A low band round the front of a floor robot closes the gap between bumper and body, and holds the near-range sensors. Measured from the floor, the centre line and the drive axle, it stands on a base plate at height 141, and the body above starts at 183.5. The plate takes M4 screws at ±60, 405 ahead, and at ±166, 361 ahead. Its side rims, at ±205, have M3 threads 224 ahead at height 171. All sensors look out at height 160: a camera 46 × 16 at the nose, 419 ahead, with two M3 threads 72 apart; a sonar 20 × 10 on each slanted corner, at ±196, 352 ahead; and a pair 48 × 15 on each side, at ±213, 276 ahead. The bumper takes the knocks, but splash and detergent reach the band. It must end at least 150 ahead of the axle. We need 1,000 a year.

The band is a strip 41 mm high with five sensor openings, and at this volume a mould pays for itself. I use PC-ABS, 3 mm thick.

A ledge at the foot of the nose and corners lies on the base plate and takes the four M4 screws. The long sides have no ledge. One M3 screw a side holds each to the plate's rim, across a gap of about 5.7 mm that a 5.6 mm spacer fills.

The openings for the camera and the side pairs are 0.8 mm larger than their sensors, and all five open outward with draft. Five slides form them. The corner sonars look out at about 42°, but I draw their openings straight ahead. The slides then move only forward or sideways, and none needs an angled guide. The price is a longer opening: about 24 mm along the slanted wall for a sonar of 20, with a gap of up to 3.6 mm at one end. The wall leans by 1 mm over its height, which lets the core out. The small screw holes in the walls are drilled afterwards, which saves more slides.

The model, in CadQuery:

```python
"""Sensor band."""

import math
import cadquery as cq

THIN = 3  # wall and ledge
BAND = [(141, [(70, -419, 200), (140, -401, 90), (213, -336, 10), (213, -100, 10)]),
        (182, [(70, -420, 200), (140.4, -401.9, 90), (214, -336.4, 10), (214, -100, 10)])]
BAND_END = [(-158, 141), (-177, 182)]
BAND_LEDGE = [(-230, -440), (230, -440), (230, -348), (152, -348, 6), (146, -370, 6), (60, -394, 20), (-60, -394, 20), (-146, -370, 6), (-152, -348, 6), (-230, -348)]
BAND_Z, LOW_CAMERA, SONAR_PAIR, SONAR = 160, (46, 16), (48, 15), (20, 10)
SHEET = 3
BASE_Z = 138
BASE_TOP = BASE_Z + SHEET
X, Y = cq.Vector(1, 0, 0), cq.Vector(0, 1, 0)
CLEARANCE = {3: 3.4, 4: 4.5, 5: 5.5, 6: 6.6, 8: 9}


def rounded(corners):
    """A closed wire through corners (u, v, radius) in the XY plane."""
    points, ends, edges = [cq.Vector(c[0], c[1]) for c in corners], [], []
    for k, here in enumerate(points):
        back, on = (points[k - 1] - here).normalized(), (points[(k + 1) % len(points)] - here).normalized()
        r, half = corners[k][2] if len(corners[k]) > 2 else 0, math.acos(max(back.dot(on), -1)) / 2
        middle = here + (back + on).normalized() * (r / math.sin(half) - r) if r else here
        ends.append((here + back * (r / math.tan(half)), middle, here + on * (r / math.tan(half))))
    for k, (start, middle, end) in enumerate(ends):
        following = ends[(k + 1) % len(ends)][0]
        if (end - start).Length > 1e-6:
            edges.append(cq.Edge.makeThreePointArc(start, middle, end))
        if (following - end).Length > 1e-6:
            edges.append(cq.Edge.makeLine(end, following))
    return cq.Wire.assembleEdges(edges)


def inset_by(corners, inset):
    """The corners of an anticlockwise outline, moved inward."""
    points, out = [cq.Vector(c[0], c[1]) for c in corners], []
    for k, here in enumerate(points):
        a, b = (here - points[k - 1]).normalized(), (points[(k + 1) % len(points)] - here).normalized()
        shift = cq.Vector(-a.y - b.y, a.x + b.x) * (inset / (1 + a.dot(b)))
        r = corners[k][2] if len(corners[k]) > 2 else 0
        out.append((here.x + shift.x, here.y + shift.y, max(r - math.copysign(1, a.cross(b).z) * inset, 1) if r else 0))
    return out


def both_sides(half):
    return [*half, *[(-c[0], *c[1:]) for c in reversed(half) if c[0]]]


def centred(width, height, r=0):
    u, v = width / 2, height / 2
    return [(-u, -v, r), (u, -v, r), (u, v, r), (-u, v, r)]


def stadium(width, height):
    return centred(width, height, min(width, height) / 2)


def plan_at(levels, z):
    """The half outline at height z, between or beyond the given plans."""
    (z0, low), (z1, high) = levels
    return [tuple(a + (b - a) * (z - z0) / (z1 - z0) for a, b in zip(p, q)) for p, q in zip(low, high)]


def hull(levels, low, high, inset=0):
    """A faceted body through the plans, from low to high, inset all round."""
    wires = [rounded(inset_by(both_sides(plan_at(levels, z)), inset)).moved(cq.Location((0, 0, z))) for z in (low, high)]
    return cq.Workplane(obj=cq.Solid.makeLoft(wires, True))


def tapered(plane, corners, start, end, draft=1):
    """An anticlockwise outline at start, which narrows by the draft angle on its way to end."""
    narrow = inset_by(corners, abs(end - start) * math.tan(math.radians(draft)))
    place = cq.Location(plane)
    wires = [rounded(outline).moved(place * cq.Location((0, 0, z))) for outline, z in ((corners, start), (narrow, end))]
    return cq.Workplane(obj=cq.Solid.makeLoft(wires, True))


def holes(plane, points, d, depth, above=1):
    """Drills at points on a plane whose normal points out of the work."""
    return cq.Workplane(plane).workplane(offset=above).pushPoints(points).circle(d / 2).extrude(-(depth + above))


def on_band(x, y, heading):
    """A plane on the band's outer face; heading is 0 at the front and 90 at the robot's left side."""
    a, lean = math.radians(heading), math.atan(1 / (BAND[1][0] - BAND[0][0]))
    normal = (math.sin(a) * math.cos(lean), -math.cos(a) * math.cos(lean), -math.sin(lean))
    return cq.Plane(origin=(x, y, BAND_Z), xDir=(math.cos(a), math.sin(a), 0), normal=normal)


(BAND_NOSE, BAND_CHEEK, BAND_CORNER, _) = plan_at(BAND, BAND_Z)
CHEEK = math.degrees(math.atan2(BAND_CORNER[1] - BAND_CHEEK[1], BAND_CORNER[0] - BAND_CHEEK[0]))
CHEEK_AT = cq.Vector(*BAND_CORNER[:2]) - cq.Vector(math.cos(math.radians(CHEEK)), math.sin(math.radians(CHEEK))) * 24
LOW_CAMERA_AT = on_band(0, BAND_NOSE[1], 0)
SONAR_AT = [on_band(s * CHEEK_AT.x, CHEEK_AT.y, s * CHEEK) for s in (-1, 1)]
SONAR_PAIR_AT = [on_band(s * BAND_CORNER[0], -276, s * 90) for s in (-1, 1)]
LOW_CAMERA_SCREWS = [(-36, 0), (36, 0)]
BAND_SCREWS = [cq.Plane(origin=(s * (plan_at(BAND, 171)[2][0] + 0.1), -224, 171), xDir=Y, normal=X * s) for s in (-1, 1)]
SKIRT_SCREWS = [(-60, -405), (60, -405), (-166, -361), (166, -361)]


def band_windows():
    """The sensor openings, which widen outward."""
    slant, gap = math.radians(CHEEK), 0.8
    corner = centred((SONAR[0] + gap) * math.cos(slant) + THIN * math.sin(slant), SONAR[1] + gap, 3.5)
    low_camera = stadium(LOW_CAMERA[0] + gap, LOW_CAMERA[1] + gap)
    sonar_pair = stadium(SONAR_PAIR[0] + gap, SONAR_PAIR[1] + gap)
    windows = [(X, Y * -1, LOW_CAMERA_AT, low_camera, 4),
               *[(X, Y * -1, at, corner, 12) for at in SONAR_AT],
               *[(Y, X * s, at, sonar_pair, 4) for s, at in zip((-1, 1), SONAR_PAIR_AT)]]
    return [tapered(cq.Plane(origin=at.origin - at.zDir * (THIN / 2), xDir=x_dir, normal=way), outline, -depth, 100, -1)
            for x_dir, way, at, outline, depth in windows]


def band_ledge():
    start, end = BAND[0][0] - 2, BAND[0][0] + THIN
    ledge = cq.Solid.extrudeLinear(rounded(BAND_LEDGE), [], cq.Vector(0, 0, end - start))
    return cq.Workplane(obj=ledge).translate((0, 0, start))


def band_end():
    low, high = BAND[0][0], BAND[1][0]
    return cq.Workplane("YZ").polyline([(-50, low), (-50, high), BAND_END[1], BAND_END[0]]).close().extrude(220, both=True)


def band_moulding():
    low, high = BAND[0][0], BAND[1][0]
    inside = hull(BAND, low - 1, high + 1, THIN).cut(band_ledge())
    band = hull(BAND, low, high).cut(inside).cut(band_end())
    for window in band_windows():
        band = band.cut(window)
    skirt = cq.Plane(origin=(0, 0, BASE_TOP + THIN), xDir=(1, 0, 0), normal=(0, 0, 1))
    return band.cut(holes(skirt, SKIRT_SCREWS, CLEARANCE[4], 5))


band = band_moulding()
for side in BAND_SCREWS:
    band = band.cut(holes(side, [(0, 0)], CLEARANCE[3], 5))
band = band.cut(holes(LOW_CAMERA_AT, LOW_CAMERA_SCREWS, CLEARANCE[3], 4))

result = band
```
